Function: align a plug-in unit with a router's midplane before its connectors meet. Four per chassis, 12,000 a year; two face the power supplies and two face the routing module.

All distances are from the face of the board on which the pin stands. The board is 2.4 mm thick with a 4.3 mm hole. Behind the supplies' pins, an insulating film lies 6.3 mm from the board's other face; nothing may touch it. The module's pins stand on that other face, and pass through 7 mm holes in the film and 6 mm holes in the 1.2 mm steel sheet that carries it.

A supply has a hole 5.6 wide and 6.5 high in its 1.2 mm front wall. The wall's outer face is 12.6 away when the supply is home, and 20.6 away when its contacts start to engage. It may arrive 0.8 off to either side. The module has bushes for a 5 mm pin, level with its connectors, which meet ours at 14.

The heavier unit, 80 N, drags on its runners with a friction of 0.3, so two pins share 24 N: take 12 N sideways at the tip.

The full diameter must be in the supply's hole before the contacts engage at 20.6 mm. I make the pin 29 mm long and 5 mm thick, with the last 5 mm tapered to 2 mm. The full diameter then reaches 24 mm, 3.4 ahead of the contacts, and the narrow tip finds the 5.6 mm hole even 1.8 mm off centre.

A hexagonal collar, 7 across flats and 2.5 thick, spreads the side load on the board and takes a spanner. Below it a 4.2 mm seat, 1.5 long, centres the pin in its hole; a thread alone would locate it poorly. An M4 thread ends 8 mm below the collar, 5.6 beyond the board, so a lock nut fits and the film stays clear.

With 12 N at the tip, the thread's core would see about 120 MPa even without help from the collar.

At 12,000 a year it is cold-headed from low-carbon steel, thread-rolled and zinc-plated.

CAD program (FreeCAD, mm):

```python
"""Guide pin."""

import math

import FreeCAD as App
import Part
from FreeCAD import Vector

PIN_D = 5
PIN_L = 29
PIN_TIP = 2
PIN_TAPER = 5
PIN_AF = 7
PIN_COLLAR = 2.5
PIN_SEAT, PIN_SEAT_L, PIN_THREAD = 4.2, 1.5, 8  # the seat centres it in the midplane

thread = Part.makeCylinder(2, PIN_THREAD - PIN_SEAT_L, Vector(0, 0, -PIN_THREAD))
seat = Part.makeCylinder(PIN_SEAT / 2, PIN_SEAT_L, Vector(0, 0, -PIN_SEAT_L))
shank = Part.makeCylinder(PIN_D / 2, PIN_L - PIN_TAPER)
tip = Part.makeCone(PIN_D / 2, PIN_TIP / 2, PIN_TAPER, Vector(0, 0, PIN_L - PIN_TAPER))

corner_r = PIN_AF / 2 / math.cos(math.pi / 6)
corners = [
    Vector(corner_r * math.cos(i * math.pi / 3), corner_r * math.sin(i * math.pi / 3), 0)
    for i in range(6)
]
hexagon = Part.Face(Part.makePolygon(corners + [corners[0]]))
collar = hexagon.extrude(Vector(0, 0, PIN_COLLAR))

result = shank.multiFuse([thread, seat, tip, collar]).removeSplitter()
Part.show(result)
```
